At each end of the robot's base, the edge of an 8 mm deck plate needs a trim that hides the cables and screws under it. Take the middle of that edge, on the deck's underside, as zero.

The deck has M4 tapped holes 160 mm to either side and 12 mm in from the edge. Rounded corner hoods begin 222 mm to either side; the trim should fill the straight stretch between them. Keep everything less than 42 mm below the deck, because the battery slides out just under there at the rear, and both ends should look the same. Inward there are 40 mm free.

It carries nothing, but it gets brushed by boots and pallets, and it must come off with a hex key. We need 80 a year.

A plain angle answers this: one leg lies under the deck for the screws, and the other hangs down as the visible face. I use 20 x 40 x 2 mm aluminium angle. The 40 mm leg hides as much as it can and still leaves 2 mm over the battery. The 20 mm leg leaves room for a screw head round a hole 12 mm in.

It is cut to 442 mm, which leaves 1 mm to each hood for saw tolerance and paint. Two 4.5 mm holes, 160 mm either side of the middle, match the deck's M4 threads.

The bend that stiffens it is already in the stock, so the work is two saw cuts, two holes and powder coating. At 80 a year, a folded sheet part would gain nothing. The piece is symmetrical about its middle, so it fits either end.

The model, in FreeCAD:

```python
"""End fascia."""

import FreeCAD as App
import Part
from FreeCAD import Vector

CLEAR = {3: 3.4, 4: 4.5, 5: 5.5, 6: 6.6, 8: 9, 10: 11}  # ISO 273 clearance holes
BASE_W = 600
BASE_R = 30
FASCIA = (20, 40, 2)  # angle under the deck's edge
FASCIA_SCREW_IN, FASCIA_SCREW = 12, 160
HOOD_LEG = 48

side = BASE_W
half = side / 2 - BASE_R - HOOD_LEG - 1

depth, height, t = FASCIA
flange = Part.makeBox(2 * half, depth, t, Vector(-half, 0, -t))
web = Part.makeBox(2 * half, t, height, Vector(-half, 0, -height))
angle = flange.fuse(web).removeSplitter()

screws = [
    Part.makeCylinder(CLEAR[4] / 2, t + 2, Vector(s * FASCIA_SCREW, FASCIA_SCREW_IN, -t - 1))
    for s in (-1, 1)
]
angle = angle.cut(screws)

result = angle
Part.show(result)
```
